A centrifugal blower in an air shower draws in 865 m³/h through a ring that guides the air into its wheel. Sizes are from the outer face of the blower's side plate.

- The plate has a port of 234 mm, through which the 230 mm wheel is fitted. The ring must cover the rest of the port and come off for that.
- Wheel: eye 180 mm, its front face 33 mm inside the plate's face, turning at 2,800 rpm. The ring must lead the air close to it but never touch.
- Four 3.5 mm tapping screws on a circle of 248 mm hold the ring, with a flat finger guard on top of it.
- Indoor air, ahead of the fine filter.
- 400 a year, with little tooling.

Air that turns a sharp edge breaks away and starves part of the wheel, so the ring is a bell: a flat flange that rolls over a 21 mm radius into a straight throat. The 172 mm bore takes the flow at 0.24/0.0232 = 10 m/s.

The throat ends 31 mm inside the plate. That leaves 2 mm to the wheel, and its outside of 174 mm is smaller than the 180 mm eye, so the air is delivered inside the eye.

The flange is 262 mm across. It overlaps the port by 14 mm all round and stays flat under the guard, with four 4 mm holes.

A round shell like this is quick to spin from 1 mm DC01 steel over one former, where a drawing tool would not pay at 400 a year. Zinc plating is enough in unfiltered room air.

The model, in OpenSCAD:

```openscad
// Inlet ring.

$fn = 256;

INLET_D = 172;
INLET_RING_D = 262;
INLET_PCD = 248;
INLET_T = 1;
INLET_DEEP = 31;
INLET_R = 20;
CLEAR = 4;  // for a 3.5 screw
eps = 0.01;

function arc(centre, r, from, to, steps = 32) =
    [for (k = [0 : steps])
        let (a = from + (to - from) * k / steps)
        centre + r * [cos(a), sin(a)]];

// The section of folded sheet: a flat flange that bends down into the throat.
// INLET_R is the inside radius of the bend.
module folded() {
    bend = [INLET_D / 2 + INLET_T + INLET_R, -INLET_R];
    polygon(concat(
        [[INLET_RING_D / 2, INLET_T]],
        arc(bend, INLET_R + INLET_T, 90, 180),
        [[INLET_D / 2, -INLET_DEEP], [INLET_D / 2 + INLET_T, -INLET_DEEP]],
        arc(bend, INLET_R, 180, 90),
        [[INLET_RING_D / 2, 0]]
    ));
}

module holes(pcd, count, start, d) {
    for (k = [0 : count - 1])
        rotate([0, 0, start + 360 * k / count])
            translate([pcd / 2, 0, -eps])
                cylinder(d = d, h = INLET_T + 2 * eps, $fn = 96);
}

module bell() {
    difference() {
        rotate_extrude() folded();
        holes(INLET_PCD, 4, 45, CLEAR);
    }
}

bell();
```
